- Job: carry a pupil's controller between the lower and upper decks of a small robot car.
- Datum: deck centre; x left, y rearward; mm.
- Clamped between M3 standoffs at (±41.9, -25.4) and (±41.9, 33.0).
- Takes an Arduino Uno R3, 68.6 x 53.3, holes from its corner at (13.97, 2.54), (66.04, 7.62), (66.04, 35.56), (15.24, 50.8); or a driver module with M3 holes on a 35.6 square. Never both.
- A twelve-wire lead runs from (0, 13.4), 30 below, to (8.9, 17.8), 30 above. Its plug, 32.4 x 5.1, must pass through.
- M3 accessories line up with the deck above at (±25.4, -48.3), (±25.4, -25.4), (±25.4, 48.3).
- Also a 6.2 hole at (0, -53.3), in line with the toggle's in the deck above, and a 2 hole at (0, 14) for tying the lead.
- Tyre tops turn 4 below the underside.
- Room: a 135 circle.
- Load 2.5 N, indoors.
- Yearly need: 3,000.

This deck needs no circuit, only accurate holes. It is 1.6 mm FR4, drilled and routed, which insulates the solder joints of whatever is mounted on it and needs no tool. At 120 mm across it reaches past all four standoffs and stays inside the room given.

The Uno goes toward the front, its corner at (-33.2, -45.3), so that it lies between the standoffs and ends at y = 8. The driver module's square is centred at (1.8, -20.5), in the same area, since only one board is fitted at a time. This leaves the rear free for the lead.

The lead's slot lies at y = 22.5. It is 42 x 7 mm with round ends, so its straight part is 35 mm and the 32.4 mm plug passes squarely. All board and accessory holes are 3.2 mm for M3. There is also a 6.2 mm hole near the front edge and a 2 mm hole at (0, 14).

CAD program (CadQuery, mm):

```python
"""Middle deck."""

import cadquery as cq

DECK_D = 120
DECK_T = 1.6
PITCH = 2.54
M3_HOLE = 3.2
POST_X, POST_FRONT_Y, POST_REAR_Y = 16.5 * PITCH, -10 * PITCH, 13 * PITCH
POSTS = [(s * POST_X, y) for y in (POST_FRONT_Y, POST_REAR_Y) for s in (-1, 1)]
FRONT_HOLES = [(s * 10 * PITCH, j * PITCH) for j in (-19, -10) for s in (-1, 1)]
REAR_HOLES = [(s * 10 * PITCH, 19 * PITCH) for s in (-1, 1)]
SWITCH_Y = -21 * PITCH
SWITCH_HOLE = 6.2
UNO_CORNER, UNO_PATTERN = (-33.2, -45.3), [(13.97, 2.54), (66.04, 7.62), (66.04, 35.56), (15.24, 50.8)]  # Arduino Uno R3
UNO_HOLES = [(UNO_CORNER[0] + x, UNO_CORNER[1] + y) for x, y in UNO_PATTERN]
MODULE_AT, MODULE_SPAN = (1.8, -20.5), 35.6  # a motor driver module
MODULE_HOLES = [(MODULE_AT[0] + s * MODULE_SPAN / 2, MODULE_AT[1] + t * MODULE_SPAN / 2) for s in (-1, 1) for t in (-1, 1)]
MIDDLE_HOLES = FRONT_HOLES + MODULE_HOLES
MIDDLE_HOLES += REAR_HOLES
TIE_HOLE_AT = (0, 14)
TIE_HOLE = 2
LEAD_SLOT_Y, LEAD_SLOT_L, LEAD_SLOT_W = 22.5, 42, 7  # passes the deck lead's plug

deck = (
    cq.Workplane("XY")
    .circle(DECK_D / 2)
    .pushPoints([(0, LEAD_SLOT_Y)])
    .slot2D(LEAD_SLOT_L, LEAD_SLOT_W)
    .pushPoints(POSTS + MIDDLE_HOLES + UNO_HOLES)
    .circle(M3_HOLE / 2)
    .pushPoints([(0, SWITCH_Y)])
    .circle(SWITCH_HOLE / 2)
    .pushPoints([TIE_HOLE_AT])
    .circle(TIE_HOLE / 2)
    .extrude(DECK_T)
)

result = deck
```
